A felling head swings sideways under its link, and a damper would be wrecked if it ran to the end of its stroke, so something solid must end the swing at 60° each way. Seen along the swing pin, with the pin as origin, the link's foot is a 44 mm radius round it. One long edge runs from there to a 35 mm radius at (190, 330), the other to a corner at (-50, 345). At 60° the damper has 2 mm left on one side and 3 mm on the other. The part stands on a plate 95 mm below the pin. Across the joint, the link's side plate lies 28 to 38 mm from the middle, and a steel lug begins at 42 mm. Each stop takes up to 3 kNm. Two per head, 120 a year.

The link's edges land flat on two faces cut to their angle at 60°: one almost level, the other sloping at 29°. Flat contact matters, as a corner would dent at the first blow. On the shorter face, 57 mm long and with a mean lever of 56 mm about the pin, 3 kNm gives 54 kN. On the link's 10 mm edge that is about 95 MPa.

The stop is laser cut from 20 mm S355, so both faces come from one cut and hold their angle to each other. It fills the space from 22 to 42 mm, covers the link's plate with 4 mm or more to spare on each side, and can be welded to the lug as well as the base plate.

It is 190 mm wide. A hollow of 52 mm radius clears the link's round foot by 8 mm, so the link touches only at the ends of its swing.

The part in OpenSCAD (millimetres):

```openscad
// Swing stop. A cradle under each link plate, whose edges land on it before the damper reaches either end of its stroke.

$fn = 96;

ROTATOR_TOP = 1440;
HANGER_T = 25;
HANGER_Z = 1560;
LINK_L = 330;
SWING = 60;
LINK_FOOT_R = 44;
LINK_EYE_R = 35;
LINK_HEAD = [50, 345];
STOP_X = 95;
STOP_T = 20;
DAMPER_TOP_X = 190;

function polar(r, angle) = r * [cos(angle), sin(angle)];

function heading(a, b) = atan2(b.y - a.y, b.x - a.x);

// The heading of the normal of the line that runs anticlockwise from one circle [x, y, radius] to the next.
function outward(a, b) =
    heading(a, b) - acos((a.z - b.z) / norm([b.x - a.x, b.y - a.y]));

// The point at x on the link's long edge with this normal.
function face(normal, x) = [x, (LINK_FOOT_R - x * normal.x) / normal.y];

// The top of the hanger plate, from the hanger pin.
hanger_foot = ROTATOR_TOP + HANGER_T - HANGER_Z;

// The circles of the link's outline that its long edges touch.
foot = [0, 0, LINK_FOOT_R];
eye = [DAMPER_TOP_X, LINK_L, LINK_EYE_R];
head = [-LINK_HEAD.x, LINK_HEAD.y, 0];

left = polar(1, outward(foot, eye) - SWING);
right = polar(1, outward(head, foot) + SWING);

linear_extrude(height = STOP_T, center = true)
    difference() {
        polygon([
            [-STOP_X, hanger_foot],
            [STOP_X, hanger_foot],
            face(left, STOP_X),
            face(left, 10),
            face(right, -25),
            face(right, -STOP_X)
        ]);
        circle(r = LINK_FOOT_R + 8);
    }
```
